A vacuum viewport needs a removable ring, 600 a year, that holds its glass against a flange and can be taken off with a hexagon key. Taking the flange's flat air face as datum, the 80 mm glass stands 4.9 mm out of it, and a 69 × 4 mm O-ring between glass and ring must be pressed to 3 mm whatever the torque; it pushes back with up to 1 kN. Four evenly spaced M4 × 14 screws with heads 7 mm across and 2.8 mm high stand on an 89 mm circle and must enter the flange by 4 mm, clamps occupy the space outside 95 mm, the ring may rise 18 mm from the datum, the view is at least 60 mm across, and the whole is baked at 150 °C.

The squeeze must not depend on torque, so the ring lands steel on steel and its pocket depth sets the O-ring. The pocket is 5.6 mm deep, 0.7 mm more than the glass stands out, and the groove is 2.3 mm deeper: together 3 mm for the cord. The groove's inner wall is 70 mm across, so the O-ring grips it and stays put when the ring is turned over.

Entering 4 mm leaves 10 mm of each screw in the ring. Notches 4 mm deep sink the heads, which makes the height 14 mm. An 8 mm pocket on the 89 mm circle would reach 97 mm, past the 95 mm rim, so the notches open outward. The 7 mm heads themselves reach 96 mm, and each stands 0.5 mm into the clamps' space: the clamps must be set between the screws.

The bore is 67 mm, with a 2.5 mm chamfer outside for slanting views. Stainless steel 304 hollow bar is turned on the outer side, notched and drilled. The pocket side is turned last, which removes any burr from the stop face.

The part in FreeCAD (millimetres):

```python
"""Retainer. Outer face at z = 0; the top face is the stop against the flange."""

import math

import FreeCAD as App
import Part
from FreeCAD import Vector

APERTURE = 67
EDGE = 0.3  # break on the other turned edges
GROOVE_EDGE = 0.2  # break on the lips of the face grooves
GROOVE_R = 0.2  # corners of the face grooves
WINDOW_D = 80
WINDOW_T = 8
WINDOW_GAP = 0.7  # each face of the glass to the steel with the retainer seated
WINDOW_PLAY = 0.5  # a side
SEAT_D, SEAT_DEPTH = WINDOW_D + 2 * WINDOW_PLAY, 3.8
LEAD_W, LEAD_DEPTH = 0.5, 1.5  # leads the glass into flange and retainer
GLAND_ID, GLAND_DEPTH = 70, 2.3  # 24 % squeeze (21 to 28 with glass 7.7 to 8.3 thick, as a like O-ring on its other face takes half the error), 75 % fill
RETAINER_D = 95
RETAINER_H = 14
RETAINER_CHAMFER = 1
VIEW_CHAMFER = 2.5  # at the outer end of the aperture
POCKET_DEPTH = WINDOW_T + 2 * WINDOW_GAP - SEAT_DEPTH  # sets the squeeze at the metal stop
NOTCH_W, NOTCH_DEPTH = 8, 4
SCREWS = 4
SCREW_CIRCLE = 89
CLEAR_D = 4.3  # ISO 273 fine
CLEAR_SINK_D = 4.8  # clears the fillet under the head, 4.7 across at most


def corner_arc(x, z, side):
    """Rounds a floor corner of the groove; side is 1 if the groove lies towards +x of it, else -1."""
    cx, cz = x + side * GROOVE_R, z + GROOVE_R
    d = GROOVE_R * math.sqrt(0.5)
    return Part.Arc(Vector(x, 0, cz), Vector(cx - side * d, 0, cz - d), Vector(cx, 0, z)).toShape()


land = RETAINER_H - POCKET_DEPTH
floor = land - GLAND_DEPTH
bore_r, outer_r = APERTURE / 2, RETAINER_D / 2
gland_r, seat_r = GLAND_ID / 2, SEAT_D / 2

# section, from the groove's outer wall over the rim and the aperture to its inner wall
outline = [
    (seat_r, floor + GROOVE_R),
    (seat_r, RETAINER_H - LEAD_DEPTH),
    (seat_r + LEAD_W, RETAINER_H),
    (outer_r - EDGE, RETAINER_H),
    (outer_r, RETAINER_H - EDGE),
    (outer_r, RETAINER_CHAMFER),
    (outer_r - RETAINER_CHAMFER, 0),
    (bore_r + VIEW_CHAMFER, 0),
    (bore_r, VIEW_CHAMFER),
    (bore_r, land - EDGE),
    (bore_r + EDGE, land),
    (gland_r - GROOVE_EDGE, land),
    (gland_r, land - GROOVE_EDGE),
    (gland_r, floor + GROOVE_R),
]
edges = Part.makePolygon([Vector(x, 0, z) for x, z in outline]).Edges
edges.append(corner_arc(gland_r, floor, 1))
edges.append(Part.LineSegment(Vector(gland_r + GROOVE_R, 0, floor), Vector(seat_r - GROOVE_R, 0, floor)).toShape())
edges.append(corner_arc(seat_r, floor, -1))
section = Part.Face(Part.Wire(edges))
retainer = section.revolve(Vector(0, 0, 0), Vector(0, 0, 1), 360)

# head pockets, open through the wall
screw_r = SCREW_CIRCLE / 2
half_w = NOTCH_W / 2
round_end = Part.Arc(Vector(screw_r, half_w, 0), Vector(screw_r - half_w, 0, 0), Vector(screw_r, -half_w, 0)).toShape()
sides = Part.makePolygon([
    Vector(screw_r, -half_w, 0),
    Vector(screw_r + NOTCH_W, -half_w, 0),
    Vector(screw_r + NOTCH_W, half_w, 0),
    Vector(screw_r, half_w, 0),
])
notch = Part.Face(Part.Wire([round_end] + sides.Edges)).extrude(Vector(0, 0, NOTCH_DEPTH))

# screw holes, countersunk 90 degrees from the pocket floor
seat = Vector(screw_r, 0, NOTCH_DEPTH)
hole = Part.makeCylinder(CLEAR_D / 2, RETAINER_H, seat)
sink = Part.makeCone(CLEAR_SINK_D / 2, 0, CLEAR_SINK_D / 2, seat)

for i in range(SCREWS):
    for tool in (notch, hole, sink):
        retainer = retainer.cut(tool.rotated(Vector(0, 0, 0), Vector(0, 0, 1), i * 360 / SCREWS))

result = retainer.removeSplitter()
Part.show(result)
```
